Please design the cover that closes a gear pump's back, carries the idler's pin and keeps outlet liquid from returning between the gears. Datum: the shaft axis and the plane the gears run against; "out" is away from them.

- Case: 82.5 mm bore; joint plane 22.26 mm out, gasket included; M8 x 20 screws, eight on 106 mm, in threads 13 mm deep.
- Rotor: teeth 65 mm inside, 17 mm long, 0.15 mm off the plane.
- Idler: 62.26 mm across, 10 mm off axis toward the mesh, which lies midway between the ports.
- Pin: 20 mm, pressed 24 mm deep, needing liquid 6 mm out.
- Ports: 38 mm bores at 90°, reaching 10.35 mm out.
- Relief valve: 16 mm passages 56 mm apart, centred 4 mm toward the mesh; four M6 screws on 54 x 56 mm, 7.6 mm into the head.

Corrosive liquids, 10 bar, tested at 15; 600 a year.

The divider has to be a crescent, filling the gap between rotor and idler opposite the mesh. Casting it in one with the cover, in 316, avoids a joint there. Turning and milling finish it.

Its outer radius is 32.3 mm, 0.2 mm inside the rotor's teeth. Its inner face clears the idler by 0.12 mm. It stands 16.95 mm, which leaves 0.2 mm to the rotor's disc. The horns are cut off blunt, 4.9 mm wide.

Two recesses 12 mm deep open the port bores to the gears. The 30 mm land between them seals behind the mesh. A 3 mm hole leads liquid from one recess to the pin.

The 9 mm flange leaves 10.6 mm of each M8 screw in the case. At 15 bar the pressure puts about 1 kN on each. Raised pads hold the valve's M6 threads, and a cored hollow behind the crescent evens the metal. Two tapped holes jack the head off.

CAD program (FreeCAD, mm):

```python
"""Head."""

import FreeCAD as App
import Part
from FreeCAD import Vector
from math import atan2, cos, radians, sin, sqrt, tan

GASKET_T, SQUEEZE = 0.5, 0.09  # PTFE sheet, and what the screws take off it
GAP = GASKET_T - SQUEEZE
CASE_BACK = 30.5
OFFSET = 10
TOOTH_L = 17
CASE_BORE, TIP_PLAY, CRESCENT_PLAY, END_PLAY, PILOT_PLAY = 82.5, 0.24, 0.4, 0.15, 0.05
ROTOR_D = CASE_BORE - TIP_PLAY
ROTOR_BORE = 65
IDLER_D = ROTOR_D - 2 * OFFSET
PILOT_D = CASE_BORE - PILOT_PLAY
PIN_D = 20
PIN_SEAT = 24
EDGE = 0.5
OIL_D = 3
RIM_D = 121
BLEND = 3
SCREWS = 8
SCREW_PCD = 106
SCREW_HOLE = 9
HEAD_X = TOOTH_L / 2 + END_PLAY
HEAD_PILOT, HEAD_T = CASE_BACK + GAP - HEAD_X, 9
CRESCENT_L, HORN_X, LAND_W, LAND_D, RECESS_DEEP, PAD_T = TOOTH_L - 0.05, -6, 30, 40, 12, 8
HOLLOW_X, HOLLOW, HOLLOW_FLOOR = -20, (28, 24, 6), 8  # cored out behind the crescent
CRESCENT_D = ROTOR_BORE - CRESCENT_PLAY
HEAD_L = HEAD_PILOT + HEAD_T + PAD_T
VALVE_X = 4
LEG_PITCH = 56
LEG_PAD = 28
WAY_D = 16
VALVE_SCREW = 6
VALVE_PITCH = 54
VALVE_EAR = 14
VALVE_TAP = 10


def prism(curves, height):
    """A straight body, up from the curves of its outline."""
    wire = Part.Wire([c.toShape() for c in curves])
    return Part.Face(wire).extrude(Vector(0, 0, height))


def tapped(d, pitch, thread):
    """A blind tapped hole, down from the origin."""
    core, drilled = round(d - pitch + 0.01, 1), thread + 1.5 * pitch
    point = core / 2 * tan(radians(31))
    return Part.makeCylinder(d / 2, thread, Vector(0, 0, -thread)).multiFuse([
        Part.makeCylinder(core / 2, drilled - thread, Vector(0, 0, -drilled)),
        Part.makeCone(0, core / 2, point, Vector(0, 0, -drilled - point)),
    ])


def oval(d, ear, pitch, height):
    """A two-bolt flange: its flanks touch both the centre and the ears."""
    lean = (d - ear) / pitch
    rise = sqrt(1 - lean**2)
    ax, ay = lean * d / 2, rise * d / 2
    bx, by = pitch / 2 + lean * ear / 2, rise * ear / 2
    end = (pitch + ear) / 2
    return prism([
        Part.LineSegment(Vector(-bx, by, 0), Vector(-ax, ay, 0)),
        Part.Arc(Vector(-ax, ay, 0), Vector(0, d / 2, 0), Vector(ax, ay, 0)),
        Part.LineSegment(Vector(ax, ay, 0), Vector(bx, by, 0)),
        Part.Arc(Vector(bx, by, 0), Vector(end, 0, 0), Vector(bx, -by, 0)),
        Part.LineSegment(Vector(bx, -by, 0), Vector(ax, -ay, 0)),
        Part.Arc(Vector(ax, -ay, 0), Vector(0, -d / 2, 0), Vector(-ax, -ay, 0)),
        Part.LineSegment(Vector(-ax, -ay, 0), Vector(-bx, -by, 0)),
        Part.Arc(Vector(-bx, -by, 0), Vector(-end, 0, 0), Vector(-bx, by, 0)),
    ], height)


def valve_face(height):
    """The joint between head and valve: a flange round each passage, and a bar between them."""
    flange = oval(LEG_PAD, VALVE_EAR, VALVE_PITCH, height)
    bar = Part.makeBox(VALVE_EAR, LEG_PITCH, height, Vector(-VALVE_EAR / 2, -LEG_PITCH / 2, 0))
    return bar.multiFuse([
        flange.translated(Vector(0, LEG_PITCH / 2, 0)),
        flange.translated(Vector(0, -LEG_PITCH / 2, 0)),
    ]).removeSplitter()


def crescent():
    base = Vector(0, 0, -CRESCENT_L)
    return (
        Part.makeCylinder(CRESCENT_D / 2, CRESCENT_L, base)
        .cut(Part.makeCylinder((IDLER_D + TIP_PLAY) / 2, CRESCENT_L, base + Vector(OFFSET, 0, 0)))
        .cut(Part.makeBox(RIM_D, RIM_D, CRESCENT_L, base + Vector(HORN_X, -RIM_D / 2, 0)))
    )


def recess():
    r = 2  # corner fillets
    near, far = LAND_W / 2, RIM_D / 2
    end = HORN_X + RIM_D
    land = LAND_D / 2
    # fillet centres beside the land, and where the fillets touch it
    cy = near + r
    cx = sqrt((land + r) ** 2 - cy**2)
    tx, ty = cx * land / (land + r), cy * land / (land + r)
    half = atan2(cx, cy) / 2
    mx, my = cx - r * sin(half), cy - r * cos(half)
    return prism([
        Part.LineSegment(Vector(HORN_X, far, 0), Vector(HORN_X, near + r, 0)),
        Part.Arc(
            Vector(HORN_X, near + r, 0),
            Vector(HORN_X + r - r * sqrt(0.5), near + r - r * sqrt(0.5), 0),
            Vector(HORN_X + r, near, 0),
        ),
        Part.LineSegment(Vector(HORN_X + r, near, 0), Vector(OFFSET - cx, near, 0)),
        Part.Arc(Vector(OFFSET - cx, near, 0), Vector(OFFSET - mx, my, 0), Vector(OFFSET - tx, ty, 0)),
        Part.Arc(Vector(OFFSET - tx, ty, 0), Vector(OFFSET, land, 0), Vector(OFFSET + tx, ty, 0)),
        Part.Arc(Vector(OFFSET + tx, ty, 0), Vector(OFFSET + mx, my, 0), Vector(OFFSET + cx, near, 0)),
        Part.LineSegment(Vector(OFFSET + cx, near, 0), Vector(end, near, 0)),
        Part.LineSegment(Vector(end, near, 0), Vector(end, far, 0)),
        Part.LineSegment(Vector(end, far, 0), Vector(HORN_X, far, 0)),
    ], RECESS_DEEP)


def head_hollow():
    length, width, corner = HOLLOW
    hollow = Part.makeBox(
        length, width, 2 * HEAD_L, Vector(HOLLOW_X - length / 2, -width / 2, HOLLOW_FLOOR)
    )
    hollow = hollow.makeFillet(corner, [e for e in hollow.Edges if e.BoundBox.ZLength > HEAD_L])
    floor = [e for e in hollow.Edges if abs(e.CenterOfMass.z - HOLLOW_FLOOR) < 1e-3]
    return hollow.makeFillet(BLEND, floor)


def head_body():
    back = HEAD_L - PAD_T
    body = Part.makeCone(PILOT_D / 2 - EDGE, PILOT_D / 2, EDGE).multiFuse([
        Part.makeCylinder(PILOT_D / 2, HEAD_PILOT - EDGE, Vector(0, 0, EDGE)),
        Part.makeCylinder(RIM_D / 2, HEAD_T - 1, Vector(0, 0, HEAD_PILOT)),
        Part.makeCone(RIM_D / 2, RIM_D / 2 - 1, 1, Vector(0, 0, back - 1)),
    ])
    face = valve_face(HEAD_T + PAD_T - 1).translated(Vector(VALVE_X, 0, HEAD_PILOT + 1))
    body = body.fuse(face).removeSplitter()
    # the foot of the valve face, without the edge of the rim
    foot = [e for e in body.Edges if abs(e.CenterOfMass.z - back) < 1e-3 and e.Length < 2 * RIM_D]
    body = body.makeFillet(1, foot)
    body = body.fuse(crescent())
    # inlet and outlet, either side of the sealing land
    inlet = recess()
    body = body.cut(inlet).cut(inlet.mirror(Vector(0, 0, 0), Vector(0, 1, 0)))
    for y in (-LEG_PITCH / 2, LEG_PITCH / 2):
        body = body.cut(Part.makeCylinder(WAY_D / 2, HEAD_L, Vector(VALVE_X, y, 0)))
    return body.cut(head_hollow())


head = head_body()
head = head.cut(Part.makeCylinder(PIN_D / 2, PIN_SEAT, Vector(OFFSET, 0, 0)))

oil_hole = Part.makeCylinder(
    OIL_D / 2, LAND_D / 2, Vector(OFFSET, LAND_D / 2, RECESS_DEEP / 2), Vector(0, -1, 0)
)
head = head.cut(oil_hole)

for i in range(SCREWS):
    angle = radians((180 + 360 * i) / SCREWS)
    place = Vector(SCREW_PCD / 2 * cos(angle), SCREW_PCD / 2 * sin(angle), 0)
    head = head.cut(Part.makeCylinder(SCREW_HOLE / 2, HEAD_L, place))
for x in (SCREW_PCD / 2, -SCREW_PCD / 2):  # tapped for jacking screws
    head = head.cut(Part.makeCylinder(VALVE_SCREW / 2, HEAD_L, Vector(x, 0, 0)))

valve_tap = tapped(VALVE_SCREW, 1, VALVE_TAP)
for x in (-VALVE_PITCH / 2, VALVE_PITCH / 2):
    for y in (-LEG_PITCH / 2, LEG_PITCH / 2):
        head = head.cut(valve_tap.translated(Vector(VALVE_X + x, y, HEAD_L)))

result = head.removeSplitter()
Part.show(result)
```
